Above and below the 90 mm high drawer opening of an oak table, a rail spans 1,386 mm between two posts; both positions should take the same piece, 3,000 a year. Measured back from the posts' outer faces, the rail's face lies at 6 mm, the shut drawer front occupies 12 to 31 mm, and corner blocks and two 18 mm bearers, 454 mm either side of mid-length, start at 38 mm; 8 mm dowels and 4 × 45 mm screws join them, at 20 and 37 mm from each post on a line 49 mm back, and at 49 and 66 mm back on the bearers. A cross piece 40 mm wide meets the rail's back edge at mid-length on two 8 mm dowels 20 mm apart, and the upper rail, glued under a 32 mm thick, 50 mm wide edging, shares 900 N at mid-span.

Oak is moulded to 72 × 25 mm with 1.5 mm rounded edges, sawn square and gang-drilled. The width adds up from the front: 32 mm for the drawer front's set-back, thickness and room to move, then 40 mm of lap for the blocks and bearers.

At mid-span the moment is 900 × 1.386 / 4 = 312 Nm. Glued to the edging, the beam is 57 mm deep; on 50 mm of width that gives 12 MPa.

Dowel holes enter the face towards the opening, 19 mm deep, leaving 6 mm of wood. Countersunk 4.5 mm screw holes enter from the opposite face, so 20 mm of each screw bites into the block or bearer. Two more dowel holes in the back edge take the cross piece. The hole pattern is the same from both ends, so the rail turns over to serve above or below.

The model, in FreeCAD:

```python
"""Front rail, drawn as the lower one: z = 0 is its underside, and y runs forward from the posts' inner faces, 62 mm behind their outer faces."""

import FreeCAD as App
import Part
from FreeCAD import Vector

LENGTH = 1520
OVERHANG = 5
POST = 62
RAIL_H, RAIL_SETBACK, EDGE_R = 25, 6, 1.5
APRON_SETBACK = 12
LONG_RAIL_W = 72
BEARER_T, BEARER_INSET = 18, 230  # a power driver fits between the bearer and the bolts that hold the post
LAP_INSET, LAP_PITCH, BLOCK_DOWEL_INSET = 11, 17, 20  # each lap of a block or bearer on a rail has a dowel and a screw
DOWEL_D, DOWEL_L, DOWEL_PITCH = 8, 36, 20
FRONT_T = 19
PUSH_ROOM = 7
HEAD_D = 8
CLEAR_D = 4.5
TIP_ROOM = 1
POST_X = LENGTH / 2 - OVERHANG - POST
RAIL_OUT = POST - RAIL_SETBACK
APRON_OUT = POST - APRON_SETBACK
LONG_IN = RAIL_OUT - LONG_RAIL_W
LAP_END = APRON_OUT - FRONT_T - PUSH_ROOM  # blocks and bearers lap the rails this far
LAP_LINE = LAP_END - LAP_INSET
BEARER_X = POST_X - BEARER_INSET - BEARER_T / 2


def rail_laps(shift):
    """Places of the dowels (shift 0) or screws in the rail: corner blocks and bearers."""
    laps = [(POST_X - BLOCK_DOWEL_INSET - shift, LAP_LINE), (BEARER_X, LAP_LINE - shift)]
    return [(s * x, y) for s in (-1, 1) for x, y in laps]


dowel_depth = DOWEL_L / 2 + TIP_ROOM

piece = Part.makeBox(2 * POST_X, LONG_RAIL_W, RAIL_H, Vector(-POST_X, LONG_IN, 0))
long_edges = [e for e in piece.Edges if abs(e.tangentAt(e.FirstParameter).x) > 0.5]
piece = piece.makeFillet(EDGE_R, long_edges)

holes = []

# Screws, countersunk in the underside
for x, y in rail_laps(LAP_PITCH):
    holes.append(Part.makeCylinder(CLEAR_D / 2, RAIL_H, Vector(x, y, 0)))
    holes.append(Part.makeCone(HEAD_D / 2, CLEAR_D / 2, (HEAD_D - CLEAR_D) / 2, Vector(x, y, 0)))

# Dowels in the top
for x, y in rail_laps(0):
    holes.append(Part.makeCylinder(DOWEL_D / 2, dowel_depth, Vector(x, y, RAIL_H), Vector(0, 0, -1)))

# Holes in the rail's inner edge for the end of a cross piece
for s in (-1, 1):
    start = Vector(s * DOWEL_PITCH / 2, LONG_IN, RAIL_H / 2)
    holes.append(Part.makeCylinder(DOWEL_D / 2, dowel_depth, start, Vector(0, 1, 0)))

for hole in holes:
    piece = piece.cut(hole)

result = piece
Part.show(result)
```
